Two arms form a V that cradles fishing rods at the back of a barrow, and each arm slides onto one of these short supports. The support is welded to the side of an upright 22 mm square steel post and points outward, 20 degrees above level. The arm is square tube with a 20 mm bore; its inner end stops 6 mm from the post and its outer end is 206 mm from it, along the arm. An M8 hand screw in the arm presses on the support from below, 28 mm from the post. Rods can put 100 N on the arm's tip over bumps. Wet use; 16,000 a year.

Square tube of 19 mm fits the arm's 20 mm bore with 1 mm to spare for the coating, and stops the arm from turning. The wall is 1.5 mm because the screw's tip bears on it.

At the post the bending moment is 100 N x 206 mm x cos 20° = 19.4 N m. The section modulus is 540 mm³, so S355 sees 36 MPa.

The piece is 80 mm long, which leaves 74 mm inside the arm and puts the screw well within the overlap. The post end is sawn 20 degrees aslant, so it sits flat on the upright face and needs no packing in the weld. The other end is square and stays open as the vent. Short pieces like this can be tumbled free of burrs before welding.

CAD program (CadQuery, mm):

```python
"""Rest stub."""

import math
import cadquery as cq

SMALL = 19
STRONG_WALL = 1.5  # the hand screw's tip bears on it
CORNER = 2
ARM_ANGLE = 20
STUB_LENGTH = 80

size = SMALL
length = STUB_LENGTH
wall = STRONG_WALL

bore = (
    cq.Workplane("YZ", origin=(-size, 0, 0))
    .rect(size - 2 * wall, size - 2 * wall)
    .extrude(length + 2 * size)
    .edges("|X")
    .fillet(CORNER - wall)
)

# side view: bevelled at the post, square at the far end
lean = size * math.tan(math.radians(ARM_ANGLE))
side = (
    cq.Workplane("XZ")
    .polyline([(-lean, -size), (length, -size), (length, size), (lean, size)])
    .close()
    .extrude(size, both=True)
)

tube = (
    cq.Workplane("YZ", origin=(-size, 0, 0))
    .rect(size, size)
    .extrude(length + 2 * size)
    .edges("|X")
    .fillet(CORNER)
    .cut(bore)
    .intersect(side)
)

result = tube
```
